Left half of a pool cleaner's turbine casing; its outer side is also the inner wall of a flooded gearbox. 15,000 a year. Datum: x forward, y up, z out from the joint.

- Rotor, 86 across and 40 wide, at (-6, 100), on a 6 mm shaft in a 19 × 6 bearing.
- 5 mm gear pins at (20, 100), (-38.2, 93.5), (-13, 87.2), (-26.2, 116.4), (-7, 134). The first two overhang; a jammed track puts 154 N on one at z 71, and the stalled turbine 49 N nearly the same way at z 52.5. Their gears start at z 49.5.
- 8 mm leg shaft at (-3, 36).
- Gearbox case screws at (48, 118), (-64, 118), (54, 77), (-25, 28).
- Screws from the right half at (-49, 138.5), (44, 129.4), (-24, 44), (56, 95).
- Water enters below as a 20 × 19 jet, 32 mm ahead of the rotor's axis, and leaves upward through 34 mm at x 0.
- A swivel collar, 47.2 mm in the bore, snaps over the outlet.
- Finned brush rollers, 61.4 across as fitted, lie at (72, 30) and (-72, 30); with the legs' swing and the tracks' pull on the axles they need 34.3 mm of room round each axis.

Suction reaches 0.3 bar. Debris and sand come along.

The part is chamber wall, gearbox wall and pin carrier in one, so I injection mould it in ASA, with walls of about 2.5 mm round the chamber and 1.6 to 2.2 mm in the gearbox skirt and belly, and 0.6° draft.

The chamber's round wall stands 8.5 mm off the rotor, so sand and small debris pass there. At 0.3 bar its side wall sees 0.75 × 0.03 × 51.5² / 2.5² = 10 MPa.

The overhung pins decide the bosses. Each is 10 mm across, tied by webs, and grips its pin over 14.9 mm. The 154 N acts 29 mm from the middle of that grip, and the 49 N 11 mm from it: 6 × (154 × 29 + 49 × 11) / (5 × 14.9²) + 3 = 30 MPa at the edge, which ASA bears for a jam. The other pins are held at both ends and get 9 mm bosses.

The bearing presses into an 18.92 mm seat. Beyond it the shaft leaves through a land with 0.25 mm of play, which keeps most sand out of the gears. The outlet ends in a spigot with two spring fingers on this half, for a snap-on collar.

CAD program (build123d, mm):

```python
"""Left housing. It is drawn with z out from the joint and mirrored at the end, so in the finished solid outward is negative z."""

import math
from build123d import *

WALL, RIB, DRAFT = 2.5, 1.6, 0.6
PLAY, PRESS = 0.25, 0.08  # moulded running and press fits, on the diameter
AXLES = [(72, 30), (-72, 30)]
APEX = (-11, 114)
PIVOT = (-3, 36)  # low, so that the swing leaves 1 mm of neutral between the gears
SWING = 3.5  # of a leg, from forward to backward gear
LEAN = SWING / 2  # of the body, in forward gear
DRUM, DRUM_R = (-8, 88), 76
ROLLER_ROOM = 34.3  # for the fins, through the leg's swing and with the track's pull on the axles
BODY_OUTLINE = [(61.3, 71, 7), (*DRUM, DRUM_R), (-77.3, 71, 7), (*AXLES[1], -ROLLER_ROOM), (-27, 20, 10), (27, 20, 10), (*AXLES[0], -ROLLER_ROOM)]
CASE_OUT = 59
CASE_IN = CASE_OUT - WALL
CASE_SCREWS = [(48, 118), (-64, 118), (54, 77), (-25, 28)]
CHAMBER_HALF = 21
DECK = CHAMBER_HALF + WALL
HOUSING_GAP, SKIRT_END, BELLY_TOP = 2.8, 47, 82
ROOF, ROOF_DRAFT = 150.5, 3
TURBINE = (-6, 100)
CHAMBER_R = 51.5
CHAMBER_TOP, CHAMBER_CORNER = 143.5, 4  # centre height and radius of the corners under the roof
JET_R, JET_W, JET_ANGLE, INLET_HALF, INLET_TAPER = 32, 20, 81, 9.5, 0.3
HOUSING_SCREWS = [(-49, 138.5), (44, 129.4), (-24, 44), (56, 95)]
DRAINS = [(-22, 18), (29.2, 19.5)]
BEARING_D, BEARING_W = 19, 6  # 626, acetal races and stainless balls, run wet
ROTOR_SHAFT_D = 6
PIVOT_D = 8
APRON_HALF = 41.7
SOLE_X = 35
SOLE_Y = 14
SOLE_T = 2.6
PILOT_D = 2.6
CLEAR_D = 3.9
HEAD_ROOM = 7.6
BOSS_D = 7.5
CASE_SEAT = 55.5
PIN_D = 5
PIN_BOSS_D = 9
DRIVE_BOSS_D = 10
DRIVE_WEB_TOP = 48
PIN_FLOOR, DRIVE_PIN_FLOOR, PIVOT_SEAT, PILOT_FLOOR = 22.5, 34.3, 48.5, 44.5
MODULE = 1
PINION_Z = 14
WHEEL_Z = 38
RING_MODULE, OUTPUT_Z, RING_Z = 0.8, 15, 105  # 19 to 1 from the rotor: 4.8 m/min at 300 rpm
MESH = MODULE * (PINION_Z + WHEEL_Z) / 2
IDLER_MESH = 14.55  # two shifted pinions
RING_MESH = RING_MODULE * (RING_Z - OUTPUT_Z) / 2 + 0.1  # set deep: the play of the bearings opens it again under load
STACK_START = 25.6
STACK_STEP = 3.6
STAGES = 6
DRIVE_LEVEL = 49.5
END_PLAY = 0.3
PINION_IN = 25
BACKWARD_ANGLE = 215
CAM_AXIS = (-7, 134)
CAM_LAG = 2 * 360 / WHEEL_Z
INDEX_R = 23
INDEX_ANGLE = 38
OUTLET_R, SPIGOT_R, SPIGOT_FOOT, SPIGOT_TOP, SNAP_AT, BARB = 17, 23.5, 157.5, 169, 167.2, 0.6
FINGER_X, FINGER_W, FINGER_T, FINGER_SLOT = 11.5, 9, 1.2, 1  # two spring fingers in each half of the spigot
COLLAR_R = 26


def slope(run, degrees=DRAFT):
    return abs(run) * math.tan(math.radians(degrees))


def polar(at, radius, degrees):
    return (at[0] + radius * math.cos(math.radians(degrees)), at[1] + radius * math.sin(math.radians(degrees)))


def bearing_of(a, b):
    return math.degrees(math.atan2(b[1] - a[1], b[0] - a[0]))


def swung(point, degrees):
    """A point turned about the leg pivot."""
    return polar(PIVOT, math.dist(PIVOT, point), bearing_of(PIVOT, point) + degrees)


def meeting(a, from_a, b, from_b):
    """The point at these distances from a and b, on the left of the line from a to b."""
    span = math.dist(a, b)
    return polar(a, from_a, bearing_of(a, b) + math.degrees(math.acos((from_a**2 + span**2 - from_b**2) / (2 * from_a * span))))


RING_FORWARD, RING_BACKWARD = swung(APEX, LEAN), swung(APEX, -LEAN)
FORWARD = meeting(RING_FORWARD, RING_MESH, TURBINE, MESH)
BACKWARD = polar(RING_BACKWARD, RING_MESH, BACKWARD_ANGLE)
IDLER = meeting(TURBINE, IDLER_MESH, BACKWARD, MESH)
LAY_AXIS = meeting(TURBINE, MESH, CAM_AXIS, MESH)
STACK = [(CAM_AXIS if k % 2 else LAY_AXIS, STACK_START + k * STACK_STEP) for k in range(STAGES)]
CHAMBER = [(*TURBINE, CHAMBER_R), *[(TURBINE[0] + way * math.sqrt((CHAMBER_R - CHAMBER_CORNER + 0.1)**2 - (CHAMBER_TOP - TURBINE[1])**2), CHAMBER_TOP, CHAMBER_CORNER) for way in (1, -1)]]


def outline(circles, grow=0.0, z=0.0):
    """The face inside a band laid anticlockwise round circles (x, y, r); a negative r is a hollow."""
    circles = [(x, y, r + grow) for x, y, r in circles]
    normals = [bearing_of(a, b) - math.degrees(math.acos((a[2] - b[2]) / math.dist(a[:2], b[:2]))) for a, b in zip(circles, circles[1:] + circles[:1])]
    edges = []
    for k, here in enumerate(circles):
        start, end, after = normals[k - 1], normals[k], circles[(k + 1) % len(circles)]
        sweep = (end - start) % 360 if here[2] > 0 else -((start - end) % 360)
        edges.append(Edge.make_three_point_arc(*[(*polar(here, here[2], start + sweep * f), z) for f in (0, 0.5, 1)]))
        edges.append(Edge.make_line((*polar(here, here[2], end), z), (*polar(after, after[2], end), z)))
    return Face(Wire(edges))


def drafted(circles, wide_z, narrow_z, grow=0.0, mode=Mode.ADD, draft=DRAFT):
    """An outline drawn from wide_z to narrow_z with draft."""
    loft([outline(circles, grow, wide_z), outline(circles, grow - slope(wide_z - narrow_z, draft), narrow_z)], ruled=True, mode=mode)


def posts(places, d, tip_z, root_z, mode=Mode.ADD, draft=DRAFT):
    """Round bosses, or cored holes, d across at tip_z and wider toward root_z."""
    tip, root, height = d / 2, d / 2 + slope(tip_z - root_z, draft), abs(tip_z - root_z)
    with Locations(*[(x, y, (tip_z + root_z) / 2) for x, y in places]):
        if not draft:
            Cylinder(tip, height, mode=mode)
        else:
            Cone(*((tip, root) if tip_z < root_z else (root, tip)), height, mode=mode)


def holes(places, d, floor_z, mouth_z, draft=0.0, lead=0.0):
    """Cored holes, with a lead-in chamfer at the mouth."""
    posts(places, d, floor_z, mouth_z, Mode.SUBTRACT, draft)
    if lead:
        posts(places, d + 2 * slope(floor_z - mouth_z, draft) - 0.2, mouth_z - math.copysign(lead + 0.1, mouth_z - floor_z), mouth_z, Mode.SUBTRACT, 45)


def web(a, b, root_z, tip_z, thick=RIB):
    """A rib from a to b, thick at its tip."""
    drafted([(*a, thick / 2), (*b, thick / 2)], root_z, tip_z, slope(root_z - tip_z))


def turned(points, axis=Axis.Z, angle=360, mode=Mode.ADD):
    """A section (radius, height) revolved about the axis."""
    corners = [(r, 0, h) if axis == Axis.Z else (r, h, 0) for r, h in points]
    revolve(Face(Wire.make_polygon(corners)), axis, angle, mode=mode)


def handed(left):
    if left:
        mirror(about=Plane.XY, mode=Mode.REPLACE)


def roof_plane():
    return Plane((0, ROOF, 0), z_dir=(0, 1, slope(1, ROOF_DRAFT)))


def inlet(start, ends, inset=0.0, taper=0.0):
    """The corners of a length of the inlet, each 1 round. Its ends are measured along the jet, back from the rotor's axis."""
    at = lambda across, along: (*polar(polar(TURBINE, JET_R + across, JET_ANGLE - 90), -along, JET_ANGLE), 1)
    half = JET_W / 2 - 1 - inset
    return [at(taper - half, start + 3), at(half - taper, start), at(half, ends[1]), at(-half, ends[0])]


left = True

parting = CHAMBER_HALF + WALL / 2
pin_top = DRIVE_LEVEL - END_PLAY
with BuildPart() as part:
    # chamber wall and belly
    drafted([CHAMBER[0], *[(x, y + 0.6, r) for x, y, r in CHAMBER[1:]]], parting, 0, WALL + 0.2)
    drafted(inlet(90, (40, 20)), parting, 0, WALL + 0.2)
    with BuildPart(mode=Mode.PRIVATE) as belly:
        drafted(BODY_OUTLINE, parting, 0, -HOUSING_GAP)
        drafted(BODY_OUTLINE, 0, CHAMBER_HALF, -HOUSING_GAP - 2, Mode.SUBTRACT)
        drafted([(-100, BELLY_TOP + 5, 5), (100, BELLY_TOP + 5, 5), (0, 400, 5)], 0, CHAMBER_HALF, mode=Mode.SUBTRACT)
    split(bisect_by=Plane.XZ.offset(-SOLE_Y), keep=Keep.BOTTOM)
    add(belly.part)
    drafted(CHAMBER, 0, CHAMBER_HALF, 0.2, Mode.SUBTRACT)
    # gearbox skirt
    drafted(BODY_OUTLINE, parting, SKIRT_END, -HOUSING_GAP)
    drafted(BODY_OUTLINE, SKIRT_END, DECK, -HOUSING_GAP - 1.9, Mode.SUBTRACT)
    split(bisect_by=roof_plane(), keep=Keep.BOTTOM)
    # sole, and the inlet through it, cored out from behind
    for end in (0, APRON_HALF):
        web((-SOLE_X, SOLE_Y), (SOLE_X, SOLE_Y), parting, end, SOLE_T)
    drafted(inlet(86, (40, 20), taper=INLET_TAPER), 0, INLET_HALF, 0.1, Mode.SUBTRACT)
    *corners, last = inlet(77, (50.4, 37.4), 0.1)
    drafted([*corners, (*TURBINE, -CHAMBER_R - WALL), last], DECK, INLET_HALF + WALL, mode=Mode.SUBTRACT, draft=1)
    # outlet, with the spring fingers that the swivel collar snaps over
    upright, finger_root, bead = Axis((0, 0, 0), (0, -1, 0)), SPIGOT_FOOT + 0.6, SPIGOT_R + BARB + 0.1
    turned([(OUTLET_R, ROOF - 2), (OUTLET_R + WALL, ROOF - 2), (OUTLET_R + WALL, SPIGOT_FOOT - 2.8), (COLLAR_R, SPIGOT_FOOT - 2.2), (COLLAR_R, SPIGOT_FOOT - 0.2),
            (SPIGOT_R, SPIGOT_FOOT), (SPIGOT_R, SPIGOT_TOP - 1), (SPIGOT_R - 0.3, SPIGOT_TOP),
            (SPIGOT_R - WALL, SPIGOT_TOP), (SPIGOT_R - WALL, finger_root), (OUTLET_R, SPIGOT_FOOT - 0.6)], upright, 180)
    finger_places = [(way * FINGER_X, finger_root, 0) for way in (1, -1)]
    with Locations(*finger_places):
        Box(FINGER_W + 2 * FINGER_SLOT, 20, COLLAR_R, align=(Align.CENTER, Align.MIN, Align.MIN), mode=Mode.SUBTRACT)
    for place in finger_places:
        with BuildPart():
            turned([(SPIGOT_R - FINGER_T, finger_root), (SPIGOT_R, finger_root), (SPIGOT_R, SNAP_AT - 0.37), (bead, SNAP_AT), (bead, SNAP_AT + 0.4),
                    (SPIGOT_R - 0.3, SPIGOT_TOP - 0.2), (SPIGOT_R - FINGER_T, SPIGOT_TOP - 0.2)], upright, 180)
            with Locations(place):
                Box(FINGER_W, 20, COLLAR_R, align=(Align.CENTER, Align.MIN, Align.MIN), mode=Mode.INTERSECT)
    turned([(0, ROOF - 4), (OUTLET_R, ROOF - 4), (OUTLET_R, ROOF + 1), (0, ROOF + 1)], Axis.Y, mode=Mode.SUBTRACT)
    # bearing seat; the shaft leaves through a close land, which keeps the suction and its sand out of the gearbox
    posts([TURBINE], BEARING_D + 4, CHAMBER_HALF - BEARING_W, CHAMBER_HALF)
    posts([TURBINE], 9.6, PINION_IN - END_PLAY, DECK)
    holes([TURBINE], BEARING_D - PRESS, CHAMBER_HALF, CHAMBER_HALF - BEARING_W, lead=0.4)
    holes([TURBINE], 12, CHAMBER_HALF + 0.6, CHAMBER_HALF)
    holes([TURBINE], ROTOR_SHAFT_D + PLAY, PINION_IN, CHAMBER_HALF + 0.6, lead=0.3)
    # bosses for the pins, the pivot shaft and the case, tied by webs
    posts([FORWARD, BACKWARD], DRIVE_BOSS_D, pin_top, DECK)
    posts([IDLER], PIN_BOSS_D, pin_top, DECK)
    for at, level in STACK[:2]:
        posts([at], PIN_BOSS_D, level - 0.1, DECK)
    posts([PIVOT], PIVOT_D + 4.6, CASE_IN - 0.5, DECK)
    posts(CASE_SCREWS, BOSS_D, CASE_SEAT - WALL, DECK)
    posts([polar(CAM_AXIS, INDEX_R, INDEX_ANGLE - left * CAM_LAG)], 3, SKIRT_END, DECK)
    for a, b in [(FORWARD, PIVOT), (BACKWARD, PIVOT), (FORWARD, CASE_SCREWS[0]), (BACKWARD, CASE_SCREWS[1]), (FORWARD, CASE_SCREWS[2]),
                 (BACKWARD, polar(AXLES[1], ROLLER_ROOM + HOUSING_GAP + 1.4, bearing_of(AXLES[1], BACKWARD)))]:
        web(a, b, DECK, DRIVE_WEB_TOP, 1.3)
    holes([FORWARD, BACKWARD], PIN_D - PRESS, DRIVE_PIN_FLOOR, pin_top, lead=0.4)
    holes([FORWARD, BACKWARD], PIN_D, DRIVE_PIN_FLOOR - 2, CHAMBER_HALF, draft=DRAFT)
    holes([IDLER], PIN_D + 0.05, PIN_FLOOR, pin_top, draft=DRAFT)
    for at, level in STACK[:2]:
        holes([at], PIN_D + 0.05, PIN_FLOOR, level - 0.1, DRAFT, 0.4)
    holes([PIVOT], PIVOT_D + 0.08, PIVOT_SEAT, CASE_IN - 0.5, DRAFT, 0.4)
    holes([PIVOT], PIVOT_D + 0.4, PIVOT_SEAT, CHAMBER_HALF, DRAFT, 0.8)
    holes(CASE_SCREWS, PILOT_D, PILOT_FLOOR, CASE_SEAT - WALL, DRAFT)
    holes(CASE_SCREWS, 3.6, PILOT_FLOOR, CHAMBER_HALF, draft=DRAFT)
    # the screws that close the chamber go in from the right
    if left:
        posts(HOUSING_SCREWS, BOSS_D, -1.5, CHAMBER_HALF)
        for at in HOUSING_SCREWS[:3]:
            web(at, polar(TURBINE, CHAMBER_R + BOSS_D / 2 + 0.6, bearing_of(TURBINE, at)), CHAMBER_HALF, 0, BOSS_D - 0.4)
        holes(HOUSING_SCREWS, PILOT_D, 8, -1.5, DRAFT)
        holes(HOUSING_SCREWS, 4.2, 8, DECK, draft=DRAFT)
    else:
        posts(HOUSING_SCREWS, HEAD_ROOM + 3.4, 0, CHAMBER_HALF)
        holes(HOUSING_SCREWS, HEAD_ROOM, 1.5 + WALL, DECK, draft=DRAFT)
        holes(HOUSING_SCREWS, BOSS_D + PLAY, 1.5, 0, lead=0.3)
        holes(HOUSING_SCREWS, CLEAR_D, 1.5, 1.5 + WALL)
    holes(DRAINS, 4, CHAMBER_HALF, DECK)
    handed(left)

result = part.part
```
